This lid covers the dirt bin on top of a floor robot, and is the face the owner touches most; 60,000 a year. Datum is the hinge axis, z up, y to the front. The shell's top lies at z 2.6 and the surrounding plate's top at z 5.1. That plate's opening is 162.8 mm wide, from y -110.4 to 10.4, with 30 mm rear corners. To lift the lid by, a finger dish 36 mm wide, with its floor at z 1.6, reaches 4 mm under the lid's back edge. The shell has hinge seats 5.24 mm wide, open upward, from x ±80.5 to ±85.3; slots from x ±75.5 to ±81.5 behind them; and a trough of 10.7 mm radius round the axis, whose back wall is to stop the lid at 95 degrees. Magnets of 6 by 2 mm lie in the shell at x ±45, y -102.5, tops at z 0.3, each under an open well 9.8 mm across. The bin's top, at z -1.4, must be held down against gaskets pushing with a few newtons.

I mould the lid in ABS in a polished cavity, so it comes out glossy without paint. The plate is 2.5 mm thick and flush with its surroundings, with a 0.4 mm gap at the sides and back. Hinge pins of 5 mm are moulded on, carried by 5 mm cheeks that reach down from the plate to the axis. They drop into the open seats, and the plate round the lid then traps them, so there is no separate hinge. The lid runs 9 mm past the axis; its far corner swings at √(9² + 5.1²) = 10.3 mm, inside the trough, and its underside meets the back wall as the stop. Rings under the plate hold two magnets 0.3 mm above those of the shell. Two ribs, 62 mm long, end 0.1 mm above the bin, so the magnets' pull keeps it on its gaskets.

Solid cheeks would be twice as thick as the plate they stand on, and would leave sink marks in the gloss above them. So each is cored from below by a slot 2.2 mm wide, up to the plate, which leaves two walls of 1.4 mm, 56% of the plate's thickness. A 1.4 mm cross rib before and behind the pin ties the two walls, so that both carry it. All these sides have 1 degree of draft, which thins the walls to 1.2 mm at their lowest point.

The part in FreeCAD (millimetres):

```python
"""Top lid, in its place on the robot: z 0 is the floor, and the hinge axis, the brief's datum, lies at y 4, z 73.4."""

import math

import FreeCAD as App
import Part
from FreeCAD import Vector

SIDES = (-1, 1)
THIN_WALL = 2.0
DRAFT = 1.0
SLIP = 0.1  # round what is glued into a pocket
TOP = 76
PLATE_T = 2.5
BIN_TOP = 70
LID_X = 81
LID_BACK = -106
HINGE_Y = 4
HINGE_Z = 73.4
HINGE_PIN = 5
HINGE_PIN_L = 3.8
LID_TAIL = 9
CHEEK_W = 5
CHEEK_WALL = 1.4  # beside a cheek's core, and of its cross ribs
CHEEK_L = 28
MAGNET_AT, MAGNET_D, MAGNET_T = (45, -98.5), 6, 2


def pairs(*points):
    """Each point, and its image on the left side."""
    return [(side * p[0], *p[1:]) for p in points for side in SIDES]


def prisms(w, h, z1, *places, angle=DRAFT):
    """Rectangular blocks about places (x, y) from TOP, where they have their size, down to z1; they narrow by the draft angle."""
    depth = TOP - z1
    inset = depth * math.tan(math.radians(angle))
    solids = []
    for x, y in places:
        # the wedge tapers along its y, which is turned to point down
        solid = Part.makeWedge(-w / 2, 0, -h / 2, -h / 2 + inset, -w / 2 + inset,
                               w / 2, depth, h / 2, h / 2 - inset, w / 2 - inset)
        solid.Placement = App.Placement(Vector(x, y, TOP), App.Rotation(Vector(1, 0, 0), -90))
        solids.append(solid)
    return solids


def lid_plate():
    front = HINGE_Y + LID_TAIL
    plate = Part.makeBox(2 * LID_X, front - LID_BACK, PLATE_T, Vector(-LID_X, LID_BACK, TOP))
    corners = [e for e in plate.Edges
               if e.BoundBox.ZLength > PLATE_T / 2 and abs(e.CenterOfMass.y - LID_BACK) < 0.01]
    return plate.makeFillet(30, corners)


def cheek_profile():
    """The cheeks' side view, right across the lid."""
    under = TOP - HINGE_Z
    corners = [(-CHEEK_L, under), (1.9, -4.1), (LID_TAIL - 2, under)]
    points = [Vector(-100, HINGE_Y + y, HINGE_Z + z) for y, z in corners]
    solid = Part.Face(Part.makePolygon(points + points[:1])).extrude(Vector(200, 0, 0))
    lowest = min(solid.Edges, key=lambda e: e.CenterOfMass.z)
    return solid.makeFillet(3.6, [lowest])


def make_top_lid():
    cheek = cheek_profile()
    cheek_x, low = LID_X - CHEEK_W / 2, HINGE_Z - HINGE_PIN
    cheeks = [c.common(cheek) for c in prisms(CHEEK_W, 3 * CHEEK_L, low, *pairs((cheek_x, HINGE_Y)))]

    # cross ribs before and behind the pins part the cores
    core_w = CHEEK_W - 2 * CHEEK_WALL
    beyond = HINGE_PIN / 2 + CHEEK_WALL + CHEEK_L / 2
    cores = prisms(core_w, HINGE_PIN, low, *pairs((cheek_x, HINGE_Y)), angle=-DRAFT)
    cores += prisms(core_w, CHEEK_L, low,
                    *pairs((cheek_x, HINGE_Y - beyond), (cheek_x, HINGE_Y + beyond)), angle=-DRAFT)

    lid = lid_plate().multiFuse(cheeks)
    lid = lid.cut(cores)  # solid cheeks would leave sink marks in the gloss

    pins = [Part.makeCylinder(HINGE_PIN / 2, HINGE_PIN_L + 1,
                              Vector(side * (LID_X - 1), HINGE_Y, HINGE_Z), Vector(side, 0, 0))
            for side in SIDES]
    ribs = prisms(1.4, 62, BIN_TOP + THIN_WALL + 0.1, *pairs((52, -43)))  # the magnets keep the bin down on its gasket by these ribs
    rings = []
    for x, y in pairs(MAGNET_AT):
        base = Vector(x, y, TOP - MAGNET_T)
        outside = Part.makeCylinder((MAGNET_D + 3) / 2, MAGNET_T, base)
        rings.append(outside.cut(Part.makeCylinder((MAGNET_D + SLIP) / 2, MAGNET_T, base)))

    return lid.multiFuse(pins + ribs + rings).removeSplitter()


result = make_top_lid()
Part.show(result)
```
